We need a pin for the lid hinge of a trailer socket. Two cast aluminium lugs on the body, each 2 mm thick, carry it. Their outer faces are 22.2 mm apart at the pin's axis and lean 1° for draft. Between them sit the lid's two ears, 17.2 mm over their outsides, with a coil spring round the pin in the middle. All four holes are drilled 3.0 mm.

The lid must swing freely through 110° and the pin must never work out, with no service in the life of the car. When someone shoves the open lid against its stop, the pin sees about 450 N, shared by the two sides. It lives in spray and road salt. The spring is already in place and held wound when the pin goes in from one side, so fitting has to be quick. Quantity: 100,000 a year.

A plain pin with clips would add loose parts, so I make this a semi-tubular rivet, cold-headed in C260 brass. That alloy heads and flares without cracking, and does not rust.

The shank is 2.9 mm, 0.1 mm under the holes, so the lid turns freely. In double shear, 450 N over two sections of 6.6 mm² is 34 MPa; bending between ear and lug is to be tested.

The head is 4.4 mm across and 0.7 mm thick. The other end is shown as fitted, flared to 4.2 mm outside the far lug. The grip under the head is 22.3 mm, which follows the lean of the lugs' faces, so the flare doesn't pinch them.

A 1.8 mm hollow, 2 mm deep, lets the tip roll over with little force. It ends inside the lug's thickness, so the section between ear and lug, where the pin is sheared, stays solid.

CAD program (CadQuery, mm):

```python
"""Hinge pin. A semi-tubular rivet with its tip flared over; z = 0 is under the head."""

from math import radians, tan
import cadquery as cq

LUG_DRAFT = 1
CHAMFER = 0.2
LUG_OUT = 11.1
PIN_D, PIN_HEAD_D, PIN_HEAD_H = 2.9, 4.4, 0.7
FLARE_D, FLARE_T = 4.2, 0.4
PIN_HOLLOW_D, PIN_HOLLOW = 1.8, 2


def lean(height, angle):
    """How far a drafted face runs in over a height."""
    return height * tan(radians(angle))


PIN_GRIP = 2 * (LUG_OUT + lean(PIN_HEAD_D / 2, LUG_DRAFT))


def turned(*outline):
    """A solid of revolution about z, from its outline of (radius, height)."""
    return cq.Workplane("XZ").polyline(outline).close().revolve(360, (0, 0, 0), (0, 1, 0))


r, head, flare, hollow, end = PIN_D / 2, PIN_HEAD_D / 2, FLARE_D / 2, PIN_HOLLOW_D / 2, -PIN_GRIP - FLARE_T
pin = (
    turned((0, PIN_HEAD_H), (head, PIN_HEAD_H), (head, 0), (r, 0), (r, -PIN_GRIP), (flare, -PIN_GRIP), (flare, end),
           (hollow, end), (hollow, end + PIN_HOLLOW), (0, end + PIN_HOLLOW))
    .edges(cq.selectors.RadiusNthSelector(-1))
    .fillet(CHAMFER)
)

result = pin
```
